- Job: skeleton of a toy cube, between its rocking lit top and its lower shell. It also holds the battery. 30,000 a year.
- Datum: table, cube's middle; front is -y. Sizes in mm.
- Upper shell: bosses end at (±25.5, ±25.5, 46.8), for 1.7 screws. Inside, 59.4 square.
- Lower shell: posts end at (±22.6, ±21, 26), with 2.2 x 8 screws coming up 6.4.
- Top's board: underside at z 56.4. It dips 1, then rocks 2 degrees on a 5.8 sprung pin in the middle. Four switches, 20 out, with faces at z 54.9, need 0.95 free. Rubber caps on 2.2 posts add 2.0.
- Battery: 34.5 x 52 x 10.3, from the rear, on a 0.2 ferrite sheet, with 1 to swell. A foam cushion at each end is 1.2 thick when fitted.
- Card: 39 x 1.1, slides in at z 30, under the battery, through a bezel that ends at y -28.6.
- Card guide below, with the card reader's board under it: 1.7 x 6 screws at (±23.6, 0) coming up 3.8, seat at z 27.8. The guide's wall at y 27.2 shuts the battery in.
- Ribbon to the top's board: 12 ways at 0.5 pitch, up the rear wall at x 5.
- Load: 50 N on the top.

One moulding does the work of a deck, a battery box and their brackets, so these need no lining up at assembly. It is ABS, with one slide from the rear that forms the battery's pocket.

The deck is 58.6 mm square and 1.6 mm thick, with its top at z 46.8 against the upper shell's bosses. Four long bosses run down and stand on the lower shell's posts, so 50 N goes through plastic in compression and not through screw threads.

In the middle is a socket for the pin, 6.4 mm high. Ribs run from it to the four switch posts and stiffen the deck over the battery. The posts end at 54.9 - 0.95 - 2.0 = 51.95 mm. Two stops beside each post end at 56.4 - 1 - 22.5 x tan 2° = 54.6 mm and spare the switches.

The pocket is 36 x 12.5 mm at the rear and narrows forward for draft. Ramped runners under its floor guide the card.

The part in CadQuery (millimetres):

```python
"""Frame."""

from math import radians, tan
import cadquery as cq

WIDTH = 64  # at the seam
CORNER = 12
SEAM = 30
DRAFT = 1
RIB = 1.2
RIB_DRAFT = 0.5
ROOT = 0.5  # round at the foot of ribs and bosses
WALL_ROOT = 0.6  # round where walls meet in the frame and the card guide
MOUTH_PROUD = 0.3
BEZEL_DEPTH = 3.7
BEZEL_BACK = -WIDTH / 2 - MOUTH_PROUD + BEZEL_DEPTH
FOOT_AT = 21
GRID_FOOT = 57.6
BOARD_T = 1.2
LED_BOARD_Z = GRID_FOOT - BOARD_T
PAD_DIP = 1  # of the middle, until the pivot lands on the deck
PAD_ROCK = 2  # degrees, until the edge meets its stops
SWITCH_H = 1.5
SWITCH_AT = 20
PAD_FREE = 0.95
POST_D = 2.2
BUMPER_SKIRT = 1.6
BUMPER_ROOF = 0.8
BUMPER_NOSE = (1.9, 1.2)
BUMPER_H = BUMPER_SKIRT + BUMPER_ROOF + BUMPER_NOSE[1]
BUMPER_Z = LED_BOARD_Z - SWITCH_H - PAD_FREE - BUMPER_H
POST_TOP = BUMPER_Z + BUMPER_SKIRT
STOP_OUT = 22.5
STOP_AT = 11  # to each side of a post, on bare board
STOP = (4, 1.5)
STOP_TOP = LED_BOARD_Z - PAD_DIP - STOP_OUT * tan(radians(PAD_ROCK))
PIN_D = 5.8
SOCKET_TOP = 53.2
SPRING_D = 3.2
SPRING_WIRE = 0.3
SPRING_GRIP = 0.08  # each end coil sits this tight, so that pin and spring stay on the upturned frame
SCREW_L = 6
PILOT = 1.35
SCREW_CLEAR = 2
BOSS_D = 3.6
CASE_SCREW_L = 8
CASE_PILOT = 1.75
CASE_BOSS_D = 4.6
CASE_SCREW_X = 22.6  # beside the card's path
WELL_TOP = 26
FRAME_SCREW_AT = 25.5
READER_SCREW_X = 23.6
DECK = 58.6
DECK_TOP = 46.8
DECK_T = 1.6
DECK_Z = DECK_TOP - DECK_T
CELL = (34.5, 52, 10.3)  # a 103450 pack, over its protection circuit and tape
CUSHION_FITTED = 1.2  # the two take up packs of 51 to 53 mm
CRADLE_W = 38.8
CRADLE_Z = 31.6  # its underside is the roof of the card channel
POCKET = (36, 12.5)  # at the rear edge of the deck; at the front the cell has 1 mm to swell
POCKET_CORNER = 1.3
POCKET_Z = 32.85
POCKET_END = CELL[1] / 2 + CUSHION_FITTED
CRADLE_REAR = POCKET_END - 0.2
CARD_FACE_T = 0.5
INLAY_T = 0.1
CARD_T = 2 * CARD_FACE_T + INLAY_T
CARD_TRAVEL = 45
CARD_END = -WIDTH / 2 - MOUTH_PROUD + CARD_TRAVEL
CARD_Z = SEAM - CARD_T / 2
RUNNER_X = 9.5
GUIDE_T = 1.2
READER_T = 1
READER_TOP = 26.6
READER_Z = READER_TOP - READER_T
RIBBON_WAYS = 12
RIBBON_PITCH = 0.5
TOP_RIBBON_X = 5
QUARTERS = ((1, 1), (-1, 1), (-1, -1), (1, -1))
CASE_SCREWS = [(sx * CASE_SCREW_X, sy * FOOT_AT) for sx, sy in QUARTERS]
READER_SCREWS = [(-READER_SCREW_X, 0), (READER_SCREW_X, 0)]


def level(z):
    return cq.Workplane("XY", origin=(0, 0, z))


def lean(height, angle=RIB_DRAFT):
    return height * tan(radians(angle))


def rounded_rect(width, height, radius):
    return cq.Sketch().rect(width, height).vertices().fillet(radius)


def cones(places, z, bottom_radius, top_radius, height):
    """Equal upright cones that stand at height z."""
    cone = cq.Solid.makeCone(bottom_radius, top_radius, height)
    return level(z).pushPoints(places).eachpoint(lambda loc: cone.moved(loc), True)


def roots(body, z):
    """The edges round the foot of all that stands on a plate's face at height z."""
    faces = body.faces("|Z").filter(lambda f: abs(f.Center().z - z) < 0.01).vals()
    face = max(faces, key=lambda f: f.Area())
    return body.newObject([edge for wire in face.innerWires() for edge in wire.Edges()])


def pilot_hole(d, depth):
    """A cored hole for a thread-forming screw, with draft and a lead-in; it runs up from z = 0."""
    return (
        cq.Workplane("XZ")
        .polyline([(0, 0), (d / 2 + 0.3, 0), (d / 2, 0.3), (d / 2 - lean(depth), depth), (0, depth)])
        .close()
        .revolve(360, (0, 0, 0), (0, 1, 0))
    )


def cell_pocket():
    """The room for the cell, open to the rear."""
    return (
        cq.Workplane("XZ", origin=(0, DECK / 2, POCKET_Z + POCKET[1] / 2))
        .placeSketch(rounded_rect(*POCKET, POCKET_CORNER))
        .extrude(DECK / 2 + POCKET_END, taper=RIB_DRAFT)
        .faces("<Y")
        .edges()
        .fillet(WALL_ROOT)
    )


def make_deck():
    """With a fork at each corner and a way for the ribbon."""
    forks = (
        level(DECK_Z)
        .polarArray(FRAME_SCREW_AT * 2**0.5 + 2, 45, 360, 4)
        .slot2D(4 + SCREW_CLEAR, SCREW_CLEAR)
        .extrude(DECK_T)
    )
    ribbon_way = (
        cq.Workplane("XY", origin=(TOP_RIBBON_X, DECK / 2, DECK_Z))
        .placeSketch(rounded_rect(RIBBON_WAYS * RIBBON_PITCH + 1.2, 3, 0.8))
        .extrude(DECK_T)
    )
    return (
        level(DECK_Z)
        .placeSketch(rounded_rect(DECK, DECK, CORNER - (WIDTH - DECK) / 2))
        .extrude(DECK_T)
        .cut(forks)
        .cut(ribbon_way)
    )


def make_frame():
    """Deck, cell cradle and bosses in one moulding."""
    front = BEZEL_BACK + 0.05
    bosses = ((CASE_SCREWS, WELL_TOP, CASE_BOSS_D, CASE_PILOT), (READER_SCREWS, READER_TOP + GUIDE_T, BOSS_D, PILOT))
    peg = SPRING_D / 2 - SPRING_WIRE + SPRING_GRIP / 2

    rib_envelope = (
        cq.Workplane("XZ")
        .polyline([(0, DECK_TOP), (SWITCH_AT + 1, DECK_TOP), (SWITCH_AT + 1, BUMPER_Z - 0.6), (0, SOCKET_TOP)])
        .close()
        .revolve(360, (0, 0, 0), (0, 1, 0))
    )
    ribs = (
        level(DECK_TOP)
        .polarArray(PIN_D / 2 + 0.5, 0, 360, 4)
        .rect(SWITCH_AT - PIN_D / 2 - 0.5, RIB + 0.1, centered=(False, True))
        .extrude(SOCKET_TOP - DECK_TOP, taper=RIB_DRAFT)
        .intersect(rib_envelope)
    )

    cradle = make_deck().union(
        cq.Workplane("XY", origin=(0, (front + CRADLE_REAR) / 2, DECK_Z))
        .placeSketch(rounded_rect(CRADLE_W, CRADLE_REAR - front, 1))
        .extrude(CRADLE_Z - DECK_Z, taper=RIB_DRAFT)
    )
    cradle = roots(cradle, DECK_Z).fillet(WALL_ROOT)

    frame = make_deck()
    # Bosses for the case and reader screws
    for places, foot, d, _ in bosses:
        frame = frame.union(cones(places, foot, d / 2, d / 2 + lean(DECK_Z - foot), DECK_Z - foot))
    frame = roots(frame, DECK_Z).fillet(WALL_ROOT)

    # Cradle for the cell, and a tie from it to each boss
    ties = (
        level(DECK_Z)
        .pushPoints([(x * 20.2 / abs(x), y) for x, y in CASE_SCREWS + READER_SCREWS])
        .rect(4.4, RIB + 0.2)
        .extrude(CRADLE_Z + 0.5 - DECK_Z, taper=RIB_DRAFT)
    )
    frame = frame.union(cradle).union(ties)
    for places, foot, _, pilot in bosses:
        for x, y in places:
            frame = frame.cut(pilot_hole(pilot, CASE_SCREW_L + 1).translate((x, y, foot)))
    frame = frame.cut(cell_pocket())

    # Runners over the card, ramped at the front
    ride = CARD_Z + CARD_T + 0.02
    for x in (-RUNNER_X, RUNNER_X):
        frame = frame.union(
            cq.Workplane("YZ", origin=(x - RIB / 2, 0, 0))
            .polyline([(front + 0.5, CRADLE_Z), (front + 4, ride), (CARD_END - 0.3, ride), (CARD_END - 0.3, CRADLE_Z)])
            .close()
            .extrude(RIB)
        )

    # Socket for the pivot pin. Under each switch a post, and a rib to it that carries the pivot over the cell
    high = SOCKET_TOP - DECK_TOP
    post_places = [(SWITCH_AT, 0), (0, SWITCH_AT), (-SWITCH_AT, 0), (0, -SWITCH_AT)]
    post_h = POST_TOP - DECK_TOP
    frame = (
        frame.union(ribs)
        .union(cones([(0, 0)], DECK_TOP, PIN_D / 2 + 1.5, PIN_D / 2 + 1.5 - lean(high, DRAFT), high))
        .union(cones(post_places, DECK_TOP, POST_D / 2 + lean(post_h, DRAFT), POST_D / 2, post_h))
    )

    # Two hard stops under each edge of the pad
    for y in (-STOP_AT, STOP_AT):
        stop = (
            cq.Workplane("XY", origin=(STOP_OUT - STOP[0] / 2, y, DECK_TOP))
            .placeSketch(rounded_rect(*STOP, 0.4))
            .extrude(STOP_TOP - DECK_TOP, taper=RIB_DRAFT)
        )
        for angle in (0, 90, 180, 270):
            frame = frame.union(stop.rotate((0, 0, 0), (0, 0, 1), angle))
    frame = roots(frame, DECK_TOP).fillet(ROOT)

    # The hollows of the frame's long bosses, from above
    for places, foot, d in ((CASE_SCREWS, WELL_TOP + CASE_SCREW_L - 2 + 2, 2.2), (READER_SCREWS, READER_Z + SCREW_L + 2, 1.6)):
        frame = frame.cut(cones(places, foot, d / 2, d / 2 + lean(DECK_TOP - foot), DECK_TOP - foot))

    # The socket's bore, with a peg that grips the pin's spring
    frame = frame.cut(cones([(0, 0)], DECK_TOP, PIN_D / 2 + 0.1, PIN_D / 2 + 0.1 + lean(high), high))
    rim = PIN_D / 2 + 0.5
    frame = frame.edges(
        cq.selectors.BoxSelector((-rim, -rim, SOCKET_TOP - 0.1), (rim, rim, SOCKET_TOP + 0.1), boundingbox=True)
    ).chamfer(0.3)
    return frame.union(
        cq.Workplane("XZ", origin=(0, 0, DECK_TOP))
        .polyline([(0, 0), (peg, 0), (peg, 2 * SPRING_WIRE), (peg - 0.35, 1.6), (0, 1.6)])
        .close()
        .revolve(360, (0, 0, 0), (0, 1, 0))
    )


result = make_frame()
```
